A controller's case has a folded hood that forms its top and two end walls. Its long sides are open. Your part closes one of them and carries the circuit board. 200 a year.

Put the origin on the deck under the case's centre. The hood is 38 wide, so the open side lies at x = 19. Inside, its end walls are at y = ±60 and its top at z = 102.5. Each end wall has two holes for M3 screws, put in from outside, at x = 11.5, z = 15 and 86.

The board is 110 x 90 mm and stands upright, parallel to the side. It has four M3 holes at y = ±49, z = 18.5 and 79.5, and must stand 20 mm in from the case's outer face. Plugs are pushed in from above by hand. The case stands in a dry room and should look finished.

Screws come through the end walls, so the side needs flanges behind them. I fold a shallow channel from 1.5 mm DC01: a flat web with a 12.5 mm flange at each end, 119 mm over the outsides, uncoated, to lie against the hood's walls. At 120 mm it would have no play between walls 120 mm apart, and powder of about 0.08 mm on each of the four meeting faces would make the channel some 0.3 mm too long to go in freely. At 119 mm, about 0.3 mm stays free at each end, which the screws draw shut. The walls take the hood's feet with them, so the screws in the feet are started before these are tightened.

A 1.5 mm sheet is too thin to tap well for M3. The flanges and web get 4.2 mm holes instead, for clinched nuts and for the board's four clinched standoffs. The flange's length leaves 5 mm from a nut's centre to the free edge and 6 mm to the web's inner face, so the nut sits clear of the bend.

The channel is 100 mm high and starts 0.5 mm above the deck, so the hood's feet seat first and not this piece. At the top, 2 mm stay free under the hood.

Laser cutting and two bends make it without tools of its own; powder coating finishes it.

The part in FreeCAD (millimetres):

```python
"""Controller side. A shallow channel between the hood's walls. The right one carries the board."""

import FreeCAD as App
import Part
from FreeCAD import Vector
import math

PX = Vector(1, 0, 0)
PY = Vector(0, 1, 0)


def both(v):
    return -v, v


def grid(xs, ys, zs):
    """Every point with one of these x, y and z."""
    xs, ys, zs = (v if isinstance(v, (list, tuple, range)) else [v] for v in (xs, ys, zs))
    return [(x, y, z) for x in xs for y in ys for z in zs]


class CASE:
    w = 38
    length = 123
    t = 1.5
    flange = 12.5
    side = (0.5, 100.5)
    screws = (both(11.5), (15, 86))


class BOARD:
    middle = 57.5
    screws = grid(both(49), (-39, 22), 0)


CLINCH_D = 4.2
SIDE_PLAY = 0.5  # between each flange and the hood's wall, before coating; the screws draw it shut


def sketch(corners, z):
    """An outline through corners (u, v) or (u, v, radius)."""
    points = [Vector(c[0], c[1], z) for c in corners]
    bends = []
    for i, (p, (u, v, *radius)) in enumerate(zip(points, corners)):
        if radius:
            r = radius[0]
            back = (points[i - 1] - p).normalize()
            ahead = (points[(i + 1) % len(points)] - p).normalize()
            middle = p + (back + ahead) * (r * (1 - math.sqrt(0.5)))
            bends.append((p + back * r, middle, p + ahead * r))
        else:
            bends.append((p,))
    edges = []
    for i, bend in enumerate(bends):
        edges.append(Part.makeLine(bends[i - 1][-1], bend[0]))
        if len(bend) == 3:
            edges.append(Part.Arc(*bend).toShape())
    return Part.Face(Part.Wire(edges))


def prism(corners, span):
    return sketch(corners, min(span)).extrude(Vector(0, 0, max(span) - min(span)))


def drilled(shape, points, way, d, depth):
    """Holes in the face that looks along way."""
    return shape.cut([Part.makeCylinder(d / 2, depth, Vector(*p), way * -1) for p in points])


STANDOFFS = [(y, BOARD.middle + z) for y, z, _ in BOARD.screws]
standoffs = True

c, t, a, x = CASE, CASE.t, CASE.length / 2 - CASE.t - SIDE_PLAY, CASE.w / 2
half = [(x - t, a - t, t), (x - c.flange, a - t), (x - c.flange, a), (x, a, 2 * t)]
side = prism(half + [(u, -v, *r) for u, v, *r in reversed(half)], c.side)
side = drilled(side, grid(c.screws[0][1], a, c.screws[1]), PY, CLINCH_D, 2 * a)
if standoffs:
    side = drilled(side, [(x, y, z) for y, z in STANDOFFS], PX, CLINCH_D, t)

result = side
Part.show(result)
```
